- Needed four times a year: the piece that joins a telescope mount's encoder ring to its altitude shaft and clamps the bearing's inner rings. Datum: the hub's inner face; z outboard.
- Shaft: end face at z 45.2, bore Ø192, six M5 threads on Ø205 from 0°, 16 mm deep; a Ø6 pin on that circle at 90°.
- Bearing inner ring: bore Ø220, end face at z 51 and up to 0.6 mm lower. The outer ring starts at Ø252.5 and stands still.
- Fixed hub bore: Ø257 from z 51 to 78. Seal it without friction.
- Encoder ring: bore Ø215, 10 thick, 2.65 kg, lower face at z 88, four M5 screws on Ø235 from 0°. It is centred by dial gauge to a few µm.
- Tools reach cradle screws through the middle, on a Ø150 circle.
- No drive torque. -5 to +25 °C, dew.

Three jobs sit in line on one turned ring of anodised 6061.

First, clamping. A Ø234 shoulder presses the inner ring at z 51. The nose in front of it, Ø219.97, centres in the bearing and ends at z 46, so 0.8 mm stays open to the shaft. Bearings 0.6 mm narrow are still clamped. Up to 25 °C the aluminium nose grows too little to use up its 0.03 mm of play.

Second, sealing. A Ø255.8 collar runs 0.6 mm off the hub bore, with three grooves for grease. It starts at z 59, well clear of the fixed outer ring.

Third, the encoder. The seat lies at z 88 and its spigot is Ø214.6. The 0.4 mm of play lets the ring be shifted under the dial gauge before its screws are tightened.

The bore stays Ø192, so a key passes to the cradle screws. Six M5 x 65 screws run the full length into the shaft.

The part in CadQuery (millimetres):

```python
"""Encoder carrier."""

import math
import cadquery as cq

PITCH = {3: 0.5, 4: 0.7, 5: 0.8, 6: 1, 8: 1.25, 10: 1.5, 12: 1.75, 20: 2.5}
CORE = {3: 2.5, 4: 3.3, 5: 4.2, 6: 5, 8: 6.8, 10: 8.5, 12: 10.2}
CLEAR = {3: 3.4, 4: 4.5, 5: 5.5, 6: 6.6, 8: 9, 10: 11, 12: 13.5}
RUN_OUT = 3  # pitches of drilled hole under a blind thread
FIT = 0.03
LEAD_IN, EDGE = 1, 0.5
SEAL_GAP, GROOVE_W, GROOVE_DEPTH = 1.2, 2, 1.5  # labyrinth seals, which add no drag: play on the diameter, and grooves packed with grease
PIN_D, PIN_L = 6, 16  # clocking pins, with which each flange fits one way only
PIN_SLIP = PIN_D + 0.2
PIN_DEPTH = PIN_L / 2 + 2
RING_BORE = 215
RING_T = 10
RING_PCD = 235
RING_LIFT = 10
RING_PLAY = 0.4  # on its spigot: the ring is centred with a dial gauge before its screws are tightened
FORK_OUT = 463
FORK_IN = 385
HUB_T = FORK_OUT - FORK_IN
BEARING_BORE = 220
BEARING_W = 24
BEARING_AT = 3
BEARING_END = BEARING_AT + 2 * BEARING_W
INNER_SHOULDER = 234
OUTER_SHOULDER = 257
SHAFT_BORE = 192
SHAFT_PCD = 205
SHAFT_END = BEARING_END - 5
COLLAR_D, COLLAR_AT = OUTER_SHOULDER - SEAL_GAP, 59
COLLAR_GROOVES = (63, 68, 73)
RING_THREAD = 12


def polar(r, angle):
    return r * math.cos(math.radians(angle)), r * math.sin(math.radians(angle))


def on_circle(d, count, first=0):
    return [polar(d / 2, first + k * 360 / count) for k in range(count)]


def drilled(body, points, z, d, depth):
    """Holes from mouths at height z: down, or up with a negative depth."""
    return body.cut(cq.Workplane("XY", origin=(0, 0, z)).pushPoints(points).circle(d / 2).extrude(-depth))


def tapped(body, points, z, size, depth):
    body = drilled(body, points, z, size, depth)
    return drilled(body, points, z, CORE[size], depth + RUN_OUT * PITCH[size])


def grooved(body, d, heights):
    """The grease grooves of a labyrinth seal."""
    for z in heights:
        body = body.cut(
            cq.Workplane("XY", origin=(0, 0, z - GROOVE_W / 2))
            .circle(d / 2 + 1)
            .circle(d / 2 - GROOVE_DEPTH)
            .extrude(GROOVE_W)
        )
    return body


def chamfered(profile):
    """A profile of (diameter, height[, chamfer]) corners as (radius, height) points."""
    corners, points = [cq.Vector(p[0] / 2, p[1], 0) for p in profile], []
    for k, corner in enumerate(corners):
        if len(profile[k]) == 2:
            points.append(corner)
        else:
            points += [corner + (other - corner).normalized() * profile[k][2] for other in (corners[k - 1], corners[(k + 1) % len(corners)])]
    return [(p.x, p.y) for p in points]


RING_SCREWS = on_circle(RING_PCD, 4)
SHAFT_SCREWS = on_circle(SHAFT_PCD, 6)
SHAFT_PIN = [(0, SHAFT_PCD / 2)]
RING_AT = HUB_T + RING_LIFT
ENCODER_CARRIER_PROFILE = [(SHAFT_BORE, SHAFT_END, EDGE), (BEARING_BORE - FIT, SHAFT_END, LEAD_IN), (BEARING_BORE - FIT, BEARING_END),
                           (INNER_SHOULDER, BEARING_END, EDGE), (INNER_SHOULDER, COLLAR_AT),
                           (COLLAR_D, COLLAR_AT, EDGE), (COLLAR_D, RING_AT, EDGE), (RING_BORE - RING_PLAY, RING_AT),
                           (RING_BORE - RING_PLAY, RING_AT + RING_T, EDGE), (SHAFT_BORE, RING_AT + RING_T, EDGE)]

carrier = (
    cq.Workplane("XZ")
    .polyline(chamfered(ENCODER_CARRIER_PROFILE))
    .close()
    .revolve(360, (0, 0, 0), (0, 1, 0))
)
carrier = grooved(carrier, COLLAR_D, COLLAR_GROOVES)
carrier = drilled(carrier, SHAFT_PIN, SHAFT_END, PIN_SLIP, -PIN_DEPTH)
carrier = drilled(carrier, SHAFT_SCREWS, RING_AT + RING_T, CLEAR[5], HUB_T)
carrier = tapped(carrier, RING_SCREWS, RING_AT, 5, RING_THREAD)

result = carrier
```
